Two floor rails of a cutting gantry must stay parallel. A member across each end of the track holds them apart.

What it has to do:
- Span between two end flanges whose facing sides are 3,350 apart, and be welded to both.
- Leave room for four M12 cap screws in each flange, at ±85 horizontally and ±65 vertically from the member's axis, with heads 18 across.
- Keep its axis 355 above the floor.
- Carry up to 7 kN along its length, pull or push, when the carriage accelerates across the gantry.
- Bear a person standing at the middle, 1 kN.
- Sag little, since the flanges must meet the rails squarely.

80 a year.

End load and a person's weight both suit a closed section, and rectangular tube needs only two saw cuts. A 120 × 150 × 6 tube in S235 stands with its 150 side upright.

Its section is about 3,030 mm², so 7 kN stretches it FL/EA = 0.04 mm. A person at mid-span bends it 0.4 mm at about 6 MPa, and its own weight adds about 0.2 mm.

The 120 width leaves the screws free. Their centres are 25 outside the tube's sides and their heads 16, enough for a key and for the weld round the tube. The ends are sawn square and have no other features, because length and angle are settled when the flanges are welded on.

The model, in CadQuery:

```python
"""Tie tube."""

import cadquery as cq

RAIL_X = 1850
RAIL_WIDTH = 320
TIE_Z = 355
TIE_HALF, TIE_FLANGE = RAIL_X - RAIL_WIDTH / 2, 12
TIE_SHIM = 3  # its thickness is picked to suit once the guides are parallel


def tube(length, width, height, wall):
    """Rectangular hollow section with its rolled corners."""
    outside = cq.Workplane("XY").box(length, width, height).edges("|X").fillet(1.5 * wall)
    inside = (
        cq.Workplane("XY")
        .box(length, width - 2 * wall, height - 2 * wall)
        .edges("|X")
        .fillet(wall / 2)
    )
    return outside.cut(inside)


result = tube(2 * (TIE_HALF - TIE_FLANGE - TIE_SHIM), 120, 150, 6).translate((0, 0, TIE_Z))
```
